- Carries one end of a pedalled front wheel's crank at the tip of a fork blade, and must come off when the wheel is removed.
- Datum: the crank's axis and the inner face of the blade's web; outboard is positive.
- Blade: a channel open inboard, 20 mm wide inside with 3.5 mm corners and flanges 3.5 mm high. It ends 20 mm above the axis. A 5.5 mm hole in the web is 35 mm above the axis and also takes the fender's stay.
- Bush: bronze in two halves, 20.05 mm outside and 12 mm long. Its 25 mm flange faces the wheel, with its back at −4 mm.
- Crank: 12 mm rod, bent at 15 mm centre-line radius from +14 mm outward. The housing must pass over the bend before the bush goes in.
- Load: about 530 N along the blade.
- Wet pavements. 40,000 a year.

An eye with an offset tang suits forging: it comes out in one piece, with no weld beside the bearing. I use S235, with 5 degrees of draft, then drill and ream. Paint keeps the wet off the steel, with the bore masked for the bush's press fit.

The eye is 33 mm across at its base and 12 mm long, to match the bush. Its 20 mm bore grips the two halves as one ring, and is wide enough to pass round the crank's bend.

The tang is 4 mm thick and 20 mm wide, with edges rounded to bed in the channel. The flanges stop it turning, so a single M5 bolt through the 5.5 mm hole is enough. That bolt would see about 530/14.2 = 37 MPa in shear. The tang runs to 50 mm above the axis, which puts 30 mm of it in the blade. A 3 mm fillet eases the corner where it meets the eye.

CAD program (FreeCAD, mm):

```python
"""Bearing housing. Its z = 0 is the eye's inboard face, at the brief's -4 mm; z points outboard and y up the blade."""

from math import radians, tan

import FreeCAD as App
import Part
from FreeCAD import Vector

M5_HOLE = 5.5
BLADE_DEEP = 15
BLADE_T, BLADE_W, BLADE_EDGE, BLADE_TOP = 3, 26, 6.5, 295
HOUSING_D, HOUSING_H, HOUSING_EDGE, HOUSING_ROOT, DRAFT = 33, 12, 1.5, 3, 5
TANG_T, TANG_L, BOLT_AT = 4, 50, 35
SHELL_D = 20

Z = Vector(0, 0, 1)


def blade_form(t):
    width = BLADE_W - 2 * t
    form = Part.makeBox(
        width, BLADE_TOP + 2 * BLADE_W, 2 * BLADE_DEEP - t, Vector(-width / 2, -BLADE_W, -2 * BLADE_DEEP)
    )
    long_edges = [
        e for e in form.Edges if e.CenterOfMass.z > -t - 0.01 and abs(e.CenterOfMass.x) > width / 2 - 0.01
    ]
    return form.makeFillet(BLADE_EDGE - t, long_edges)


def drafted_tang():
    """The tang's drafted block, with round corners at its far end; the near end is buried in the eye."""
    inset = TANG_T * tan(radians(DRAFT))
    half = BLADE_W / 2 - BLADE_T
    x, y = half - BLADE_EDGE, TANG_L - BLADE_EDGE

    body = Part.Face(
        Part.makePolygon(
            [
                Vector(-half, 0, 0),
                Vector(half, 0, 0),
                Vector(half - inset, 0, TANG_T),
                Vector(inset - half, 0, TANG_T),
                Vector(-half, 0, 0),
            ]
        )
    ).extrude(Vector(0, y, 0))
    end = Part.Face(
        Part.makePolygon(
            [
                Vector(-x, y, 0),
                Vector(-x, TANG_L, 0),
                Vector(-x, TANG_L - inset, TANG_T),
                Vector(-x, y, TANG_T),
                Vector(-x, y, 0),
            ]
        )
    ).extrude(Vector(2 * x, 0, 0))
    corner = Part.makeCone(BLADE_EDGE, BLADE_EDGE - inset, TANG_T, Vector(0, 0, 0), Z, 90)
    right = corner.translated(Vector(x, y, 0))
    left = corner.rotated(Vector(0, 0, 0), Z, 90).translated(Vector(-x, y, 0))
    return body.multiFuse([end, right, left]).removeSplitter()


def housing_forging():
    """An eye on z = 0, with a tang along y that beds in the blade's channel."""
    tang = drafted_tang().common(blade_form(BLADE_T).translated(Vector(0, 0, TANG_T + BLADE_T)))
    eye = Part.makeCone(HOUSING_D / 2, HOUSING_D / 2 - HOUSING_H * tan(radians(DRAFT)), HOUSING_H)
    forging = tang.fuse(eye).removeSplitter()

    rim = [e for e in forging.Edges if e.CenterOfMass.z > HOUSING_H - 0.01]
    forging = forging.makeFillet(HOUSING_EDGE, rim)

    root_point = Part.Vertex(0, HOUSING_D / 2, TANG_T)
    root = min(forging.Edges, key=lambda e: e.distToShape(root_point)[0])
    return forging.makeFillet(HOUSING_ROOT, [root])


bore = Part.makeCylinder(SHELL_D / 2, HOUSING_H)
bolt_hole = Part.makeCylinder(M5_HOLE / 2, HOUSING_H, Vector(0, BOLT_AT, 0))
housing = housing_forging().cut(bore).cut(bolt_hole)

result = housing
Part.show(result)
```
